Two outlets in the floor of a robot mop's water tank must let water drip onto the cloth while a small pump blows air into the tank, and hold it back when the pump rests. Each fits a 5 mm hole in a 2 mm floor. From the floor's underside, the water stands up to 37.5 mm above, the mop holder lies 6.8 mm below with an 8 mm hole under the outlet, and the cloth is 10.5 mm below. The part is pushed in from below by hand, must not leak round its edge, and sees tap water and dust; 120,000 a year are required.

The simplest valve here has no moving part: surface tension shuts a small orifice and the pump's pressure opens it. An orifice of 0.6 mm holds 4 × 0.072 / 0.0006 = 480 Pa. The spout ends 5.5 mm below the floor, so the water above it presses with 43 mm, or 422 Pa. The margin is small, and detergent would use it up, so this has to be tested.

Silicone repels water, which keeps the drop from spreading over the spout's end, and it seals without a separate ring. The neck is 5.4 mm thick in the 5 mm hole. A flange of 8 mm below and a tapered bead of 6.2 mm above button it into the floor.

The piece is pressed and cured in a shut mould, and the soft bead strips out without a slide. The passage narrows like a funnel, and only the last 1 mm has the full restriction. The spout ends 1.3 mm above the holder's hole, so the drop falls through it.

The model, in build123d:

```python
"""Drip valve."""

from build123d import *

ORIFICE = 0.6


def sketch(outline, grow=0.0):
    with BuildSketch() as plan:
        if isinstance(outline, list):
            Polygon(*outline, align=None)
        else:
            add(outline)
        if grow:
            offset(amount=grow, kind=Kind.INTERSECTION)
    return plan.sketch


def turned(profile, a0=0, a1=360):
    """A profile of (r, z) about z, from one azimuth to another."""
    with BuildPart() as body:
        with BuildSketch(Plane.XZ.rotated((0, 0, a0 - 90))):
            add(sketch(profile))
        revolve(axis=Axis.Z, revolution_arc=a1 - a0)
    return body.part


# it has no moving part: surface tension shuts its orifice, and the pump's air opens it
with BuildPart() as valve:
    add(turned([(1.4, 3.6), (2.3, 3.6), (3.1, 2.1), (2.7, 2), (2.7, 0), (4, 0), (3.9, -1.2), (2.3, -1.2), (1.8, -5.5), (ORIFICE / 2, -5.5), (ORIFICE / 2, -4.5), (0.8, -4.2)]))

result = valve.part
```
